This link joins the shoulder and elbow drives of a welding robot, on one side of the machine only.

Datum: shoulder axis; x along it, y rearward, z along the link.
- Shoulder reducer output: face x = −134, spigot 140 mm. Twelve M8 in groups at 90°, 210° and 330° from y: three on radius 57 (0°, ±15.3°), one on radius 42. Its fixed flange, 189 mm across, reaches x = −120 and the flange's screw heads x = −128; the turret's face is at x = −102.
- Elbow reducer output: z = 640, face x = −107, spigot 110 mm. Nine M10 in groups at 60°, 180° and 300°: radius 32 (0°) and 39.4 (±35.7°). Its fixed case, 130 mm across, reaches x = −102; the case's flange, 159 mm across, reaches x = −90 and the flange's screw heads x = −96.
- Each reducer has a grease port in its output face, at (y −10, z −56) and (y 42, z 640), which an M8 plug in the link shuts.
- Two rubber stop buffers, 20 mm long with a 23.5 mm square opening, at (y 23, z 145) from x = −101 and (y −8, z 531) from x = −80.
- A 21 mm conduit runs protected along the link. A 19 mm welding lead is clipped to the outer face and an 8 mm gas hose to the inner face, each at two places; all clips take M5 screws.
- An M6 screw earths the link. A 6 mm gauge key sets each axis's zero in a slot in the hub's rim, at 180° from y on the shoulder and 190° on the elbow.
- Peak torque 1,750 N m at the shoulder, 855 N m at the elbow. Stiffness matters more than mass.
- 500 a year; one long-table mill.

Stiffness points to iron, and a hollow curved link at 500 a year to sand casting. Ductile iron also stands a knock on the stops.

The link is a box with 7 mm walls. At mid-length it is about 131 mm deep by 72 mm, with a section modulus near 88,000 mm³. It is weakest just short of the elbow hub, at about 123 mm by 50 mm and 60,000 mm³. Even there the full 1,750 N m stresses it by only about 30 MPa.

The hub floors are 14 mm thick under the screw heads. A 194 mm recess takes in the shoulder reducer's flange. Both reducer seats face the same way, so the long mill finishes them in one clamping and the axes stay parallel.

The outer face is open beside each hub, where the conduit enters and leaves. Two 52 mm holes in the inner face support the core and later give access to the conduit's clips.

The stops are 26 mm square horns, cast on and left unmachined. At 147 mm radius the shoulder pushes with 12 kN, which bends a horn by about 40 MPa.

The part in build123d (millimetres):

```python
"""Lower arm."""

import math
from collections import namedtuple
from functools import cache
from build123d import *

ARM_LENGTH = 640
CENTRE = (0, 0)
J3_ARM = (0, ARM_LENGTH)
STOCK, DRAFT, LEAD = 3, 1.5, 0.5  # machining stock, foundry draft, lead-in chamfer
RAMP, RAMP_ANGLE = 2.5, 30  # depth and slope of the cone that leads an O-ring into its bore; steeper than ISO 3601-2
PITCH = {3: 0.5, 4: 0.7, 5: 0.8, 6: 1, 8: 1.25, 10: 1.5, 12: 1.75}
CLEARANCE = {3: 3.4, 4: 4.5, 5: 5.5, 6: 6.6, 8: 9, 10: 11, 16: 18}
HEAD_FACE = -102
J2_MOTOR_FACE = -46
CONDUIT_D = 21
LEAD_D = 19
HOSE_D = 8
HUB_R, TOP_HUB_R, ARM_WALL, ARM_PARTING = 106, 74, 7, -120
ARM_INNER, TOP_HUB_INNER = -104, -98
HUB_FLOOR, TOP_HUB_FLOOR = -148, -121
ARM_OUTLINE = [(0, 0, HUB_R), (358, 8, -250), (-150, 305, 316), (250, 645, -175), (*J3_ARM, TOP_HUB_R), (-268, 322, -303)]
ARM_SIDE = [(-160, -130, 9), (-60, -130, 9), (-60, 740, 9), (-136, 740, 9), (-142, 590, 500), (-182, 300, 1300)]
LOWER_DISH = [(0, 0, 94), (72, 152, 27), (42, 106, 61)]
UPPER_DISH = [(42, 540, 27), (*J3_ARM, 62)]
ARM_DRAINS = [(84, 164), (86, 84), (-10, 117), (56, 530), (30, 552), (54, 572)]  # they also take the fixture's screws
CORE_HOLES, CORE_HOLE_D = [(86, 235), (92, 410)], 52  # in the inner face
ELBOW_FACE = -72
CHEEK_WEB = 68
BUFFER_WALL = 7
HORN, HORN_R, HORN_LENGTH = 26, 3, 20
J2_HORN, J3_HORN = (ARM_INNER + 3, (23, 145)), (ELBOW_FACE - 8, (-8, 531))  # the level and the spot of each horn's foot
ZERO_GAUGE = 6
J2_ZERO = 180
J3_ZERO = 190
Cycloidal = namedtuple("Cycloidal", "output_d case_d flange_d output front flange seat back ratio")
J2_UNIT = Cycloidal(140, 160, 189, -134, -128, -120, HEAD_FACE, -64, 121)  # RV-80N size
J3_UNIT = Cycloidal(110, 130, 159, -107, -102, -90, ELBOW_FACE, -44, 105)  # RV-42N size


def point(axis, level, spot=CENTRE):
    """The point at that level along the axis."""
    a, b = spot
    return Vector({"X": (level, a, b), "Y": (a, level, b), "Z": (a, b, level)}[axis[-1]])


def across(axis, level):
    """The sketch plane at that level, in which spots are given."""
    return {"X": Plane.YZ.offset(level), "Y": Plane.XZ.offset(-level), "Z": Plane.XY.offset(level)}[axis[-1]]


def wrap(circles, grow=0):
    """A closed outline of arcs and tangents that runs anticlockwise round circles (a, b, radius)."""
    circles = [(Vector(a, b), r + grow) for a, b, r in circles]
    normals = []
    for (p, r), (q, s) in zip(circles, circles[1:] + circles[:1]):
        normals.append(math.atan2((q - p).Y, (q - p).X) - math.acos((r - s) / (q - p).length))
    edges = []
    for k, (p, r) in enumerate(circles):
        start, end = normals[k - 1], normals[k]
        sweep = (end - start) % math.tau if r > 0 else -((start - end) % math.tau)
        first, middle, last = (Vector(math.cos(t), math.sin(t)) for t in (start, start + sweep / 2, end))
        q, s = circles[(k + 1) % len(circles)]
        edges += [Edge.make_three_point_arc(p + first * r, p + middle * r, p + last * r), Edge.make_line(p + last * r, q + last * s)]
    return Wire(edges)


def prism(circles, axis, start, end, draft=0, grow=0):
    """An outline extruded from start to end; with draft it narrows toward the end."""
    foot = across(axis, start) * wrap(circles, grow)
    if not draft:
        return Solid.extrude(Face(foot), point(axis, end - start))
    return Solid.make_loft([foot, across(axis, end) * wrap(circles, grow - abs(end - start) * math.tan(math.radians(draft)))], ruled=True)


def rod(axis, start, end, d, centre=CENTRE, draft=0):
    """A cylinder from start to end; with draft it narrows toward the end."""
    plane, length = Plane(point(axis, start, centre), z_dir=point(axis, end - start)), abs(end - start)
    if not draft:
        return Solid.make_cylinder(d / 2, length, plane)
    return Solid.make_cone(d / 2, d / 2 - length * math.tan(math.radians(draft)), length, plane)


def block(xs, ys, zs):
    """A box between two x, two y and two z."""
    return Solid.make_box(*(abs(b - a) for a, b in (xs, ys, zs)), Plane((min(xs), min(ys), min(zs))))


def rim(shape, axis, level):
    """The edges that lie in one level."""
    k = "XYZ".index(axis[-1])
    return [e for e in shape.edges() if all(abs(tuple(e @ t)[k] - level) < 1e-3 for t in (0, 0.3, 0.6, 1))]


def crowned(solid, axis, level, radius):
    """The solid with its edges at that level rounded."""
    return solid.fillet(radius, rim(solid, axis, level))


Seat = namedtuple("Seat", "way top floor d centre fit ramp", defaults=(CENTRE, False, False))  # a round face or bore; fit: H7, with a lead-in; ramp: an O-ring enters it
Pocket = namedtuple("Pocket", "way top floor outline")  # a milled face or recess
Holes = namedtuple("Holes", "way top spots d depth kind", defaults=("drill",))  # kind: drill, tap, ream, or sink (flat-bottomed)
Slit = namedtuple("Slit", "way top floor d start end")  # a saw of diameter d runs in from one spot to the other


def ring(d, count, centre=CENTRE, start=0):
    """Spots evenly round a bolt circle."""
    turns = [math.radians(start + 360 * k / count) for k in range(count)]
    return [(centre[0] + d / 2 * math.cos(t), centre[1] + d / 2 * math.sin(t)) for t in turns]


def clusters(spots, centre=CENTRE, start=0):
    """A group of spots three times round a centre."""
    turns = [math.radians(start + 120 * k) for k in range(3)]
    return [(centre[0] + a * math.cos(t) - b * math.sin(t), centre[1] + a * math.sin(t) + b * math.cos(t)) for t in turns for a, b in spots]


def four(wide, high, centre=CENTRE):
    """The corners of a rectangle, anticlockwise."""
    return [(centre[0] + a * wide / 2, centre[1] + b * high / 2) for a, b in ((1, 1), (-1, 1), (-1, -1), (1, -1))]


def corners(polygon):
    """The circles that round an anticlockwise polygon of (a, b, radius)."""
    circles = []
    for before, (a, b, r), after in zip(polygon[-1:] + polygon[:-1], polygon, polygon[1:] + polygon[:1]):
        u, v = ((Vector(p[0], p[1]) - Vector(a, b)).normalized() for p in (before, after))
        centre = Vector(a, b) + (u + v) * (r / abs(u.cross(v).Z))
        circles.append((centre.X, centre.Y, r if u.cross(v).Z < 0 else -r))
    return circles


def lead_in(seat):
    """A fitted bore's lead-in: its depth, its slope and the diameter of its mouth."""
    depth, angle = (RAMP, RAMP_ANGLE) if seat.ramp else (LEAD, 45)
    return depth, angle, seat.d + 2 * depth * math.tan(math.radians(angle))


def cutters(cut):
    """What one machined feature takes away."""
    down = -1 if cut.way[0] == "+" else 1
    if isinstance(cut, Pocket):
        return [prism(cut.outline, cut.way, cut.top, cut.floor)]
    if isinstance(cut, Slit):
        return [prism([(*spot, cut.d / 2) for spot in (cut.start, cut.end)], cut.way, cut.top, cut.floor)]
    if isinstance(cut, Seat):
        bore, (depth, angle, mouth) = rod(cut.way, cut.top, cut.floor, cut.d, cut.centre), lead_in(cut)
        return [bore + rod(cut.way, cut.top, cut.top + down * depth, mouth, cut.centre, angle) if cut.fit else bore]
    holes = [rod(cut.way, cut.top, cut.top + down * cut.depth, cut.d, spot) for spot in cut.spots]
    if cut.kind == "tap":
        floor = cut.top + down * (cut.depth + 2 * PITCH[cut.d])
        return [hole + rod(cut.way, cut.top, floor, cut.d - PITCH[cut.d], spot) for hole, spot in zip(holes, cut.spots)]
    return holes


def machine(cuts):
    """Cuts the features from the part that is being built."""
    for cut in cuts:
        add(cutters(cut), mode=Mode.SUBTRACT)


Screws = namedtuple("Screws", "m length way head face spots")


def tapped(screws, extra=2):
    return Holes(screws.way, screws.face, screws.spots, screws.m, screws.length - abs(screws.head - screws.face) + extra, "tap")


def cleared(screws, gap=0):
    return Holes(screws.way, screws.head, screws.spots, CLEARANCE[screws.m], abs(screws.head - screws.face) - gap)


def about(screws, centre):
    """The same screws round another centre."""
    return screws._replace(spots=[(centre[0] + a, centre[1] + b) for a, b in screws.spots])


J2_HUB_SCREWS = Screws(8, 30, "-X", HUB_FLOOR, J2_UNIT.output, clusters([(55, -15), (57, 0), (55, 15), (42, 0)], start=90))
J3_HUB_SCREWS = Screws(10, 30, "-X", TOP_HUB_FLOOR, J3_UNIT.output, clusters([(32, -23), (32, 0), (32, 23)], start=180))
TURRET_EARTH, ARM_EARTH, FOREARM_EARTH = (Screws(6, 10, "+X", face + 2, face, [spot]) for face, spot in ((J2_MOTOR_FACE + 1, (-50, 455)), (-152, (78, 252)), (CHEEK_WEB, (-300, 8))))
J2_PORT = (-10, -56)
J3_PORT = (42, 0)
J2_PLUG = Holes("-X", HUB_FLOOR, [J2_PORT], 8, 14, "tap")
J3_PLUG = Holes("-X", TOP_HUB_FLOOR, [(J3_PORT[0], ARM_LENGTH)], 8, 14, "tap")
Clip = namedtuple("Clip", "way level spot side d")
ARM_CLIPS = [Clip("+X", -152, (y - 8, z), 0, CONDUIT_D) for y, z in CORE_HOLES]  # inside the arm
LEAD_CLIPS = [Clip("-X", -178, (78, 228), 0, LEAD_D), Clip("-X", -162, (80, 462), 10, LEAD_D)]
HOSE_CLIPS = [Clip("+X", ARM_INNER + 1, (126, 268), -35, HOSE_D), Clip("+X", ARM_INNER + 1, (132, 364), -15, HOSE_D)]


def clip_screws(clip):
    return Screws(5, 10, clip.way, clip.level + (2 if clip.way[0] == "+" else -2), clip.level, [clip.spot])


def clip_seat(clip):
    """The spot face and thread for a P-clip."""
    return [Seat(clip.way, clip.level + (6 if clip.way[0] == "+" else -6), clip.level, 20, clip.spot), tapped(clip_screws(clip))]


def earth_seat(screw):
    """The spot face and thread for an earth screw on a cast face that looks toward +x."""
    return [Holes(screw.way, screw.face + STOCK, screw.spots, 13, STOCK, "sink"), tapped(screw)]


def zero_slot(way, top, floor, r, angle, centre=CENTRE):
    """A slot for the gauge key, from the radius r out through a rim."""
    return Pocket(way, top, floor, [(*ring(2 * (r + out) + ZERO_GAUGE, 1, centre, angle)[0], ZERO_GAUGE / 2) for out in (0, 8)])


ARM_CUTS = [
    Holes("+X", ARM_INNER, ARM_DRAINS, 6.5, ARM_WALL + 1),
    Seat("+X", ARM_INNER + 1, J2_UNIT.output + 3, 194), Seat("+X", J2_UNIT.output + 3, J2_UNIT.output, J2_UNIT.output_d, fit=True),
    Seat("+X", TOP_HUB_INNER + STOCK, J3_UNIT.output + 3, 134, J3_ARM), Seat("+X", J3_UNIT.output + 3, J3_UNIT.output, J3_UNIT.output_d, J3_ARM, True),
    zero_slot("+X", ARM_INNER, ARM_INNER - 10, HUB_R - 5, J2_ZERO), zero_slot("+X", TOP_HUB_INNER, TOP_HUB_INNER - 10, TOP_HUB_R - 5, J3_ZERO, J3_ARM),
    *(cut for clip in HOSE_CLIPS for cut in clip_seat(clip)),
    Seat("-X", HUB_FLOOR - STOCK, HUB_FLOOR, 164), cleared(J2_HUB_SCREWS), J2_PLUG,
    Seat("-X", TOP_HUB_FLOOR - STOCK, TOP_HUB_FLOOR, 108, J3_ARM), cleared(about(J3_HUB_SCREWS, J3_ARM)), J3_PLUG,
    *(cut for clip in ARM_CLIPS + LEAD_CLIPS for cut in clip_seat(clip)), *earth_seat(ARM_EARTH)]


@cache
def arm_skin():
    with BuildPart() as skin:
        add(prism(ARM_OUTLINE, "X", ARM_PARTING, -190, DRAFT))
        add(prism(corners(ARM_SIDE), "Y", -200, 250), mode=Mode.INTERSECT)
        fillet([e for e in skin.edges() if max((e @ 0).X, (e @ 1).X) < ARM_PARTING - 1 and not (e.geom_type == GeomType.LINE and abs((e % 0).Y) > 0.999)], 9)
        add(crowned(prism(ARM_OUTLINE, "X", ARM_PARTING, ARM_INNER, DRAFT), "X", ARM_INNER, 4))
        add(crowned(rod("X", ARM_PARTING, TOP_HUB_INNER, 2 * TOP_HUB_R - 2, J3_ARM, DRAFT), "X", TOP_HUB_INNER, 2))
    return skin.part


def boss(way, start, end, d, spot):
    """A cast boss that is d across at its top."""
    return rod(way, start, end, d + 2 * abs(end - start) * math.tan(math.radians(3)), spot, 3)


def horn_outline(spot=CENTRE):
    return [(*corner, HORN_R) for corner in four(HORN - 2 * HORN_R, HORN - 2 * HORN_R, spot)]


@cache
def arm_body():
    with BuildPart() as body:
        add(arm_skin())
        for foot, spot in (J2_HORN, J3_HORN):
            add([prism(horn_outline(spot), "X", ARM_PARTING, end, DRAFT, BUFFER_WALL + 1) for end in (foot, ARM_PARTING - 6)])
            add(prism(horn_outline(spot), "X", foot, foot + HORN_LENGTH, 1.1, 0.2))
        add([boss("X", ARM_INNER - 2, clip.level + 2, 18, clip.spot) for clip in HOSE_CLIPS])
        add([boss("X", clip.level + 8, clip.level - 2, 18, clip.spot) for clip in LEAD_CLIPS])
    return body.part


@cache
def arm_room():
    floor = ARM_INNER - ARM_WALL
    with BuildPart() as room:
        add(prism(ARM_OUTLINE, "X", floor, -190, DRAFT, -ARM_WALL) & prism(corners(ARM_SIDE), "Y", -200, 250, grow=-ARM_WALL))
        add([Pos(0, *hub) * Rot(lean, 0, 0) * block((-200, -100), (-150, 150), (-150, solid)) for hub, lean, solid in ((CENTRE, -25, 85), (J3_ARM, -157, 62))], mode=Mode.SUBTRACT)
        add([prism(dish, "X", -186, floor - 0.5, 2) for dish in (LOWER_DISH, UPPER_DISH)])
        add([boss("X", -100, HUB_FLOOR - 2, 2 * HUB_R + 5, CENTRE), boss("X", -100, TOP_HUB_FLOOR - 2, 2 * TOP_HUB_R + 5, J3_ARM)], mode=Mode.SUBTRACT)
        add([rod("X", clip.level + 2, -180, 18, clip.spot) for clip in ARM_CLIPS], mode=Mode.SUBTRACT)
        add(rod("X", ARM_EARTH.face + 2, -180, 20, *ARM_EARTH.spots), mode=Mode.SUBTRACT)
        add([prism(horn_outline(spot), "X", ARM_INNER, floor - 10, 3, 2 * BUFFER_WALL) for _, spot in (J2_HORN, J3_HORN)], mode=Mode.SUBTRACT)
        add([rod("X", floor - 2, ARM_INNER + 2, CORE_HOLE_D, spot) for spot in CORE_HOLES])
        add(crowned(rod("X", ARM_INNER + 2, J2_UNIT.output + 2 * STOCK, 188), "X", J2_UNIT.output + 2 * STOCK, 3))
    return room.part


with BuildPart() as arm:
    add(arm_body())
    add(arm_room(), mode=Mode.SUBTRACT)
    machine(ARM_CUTS)

result = arm.part
```
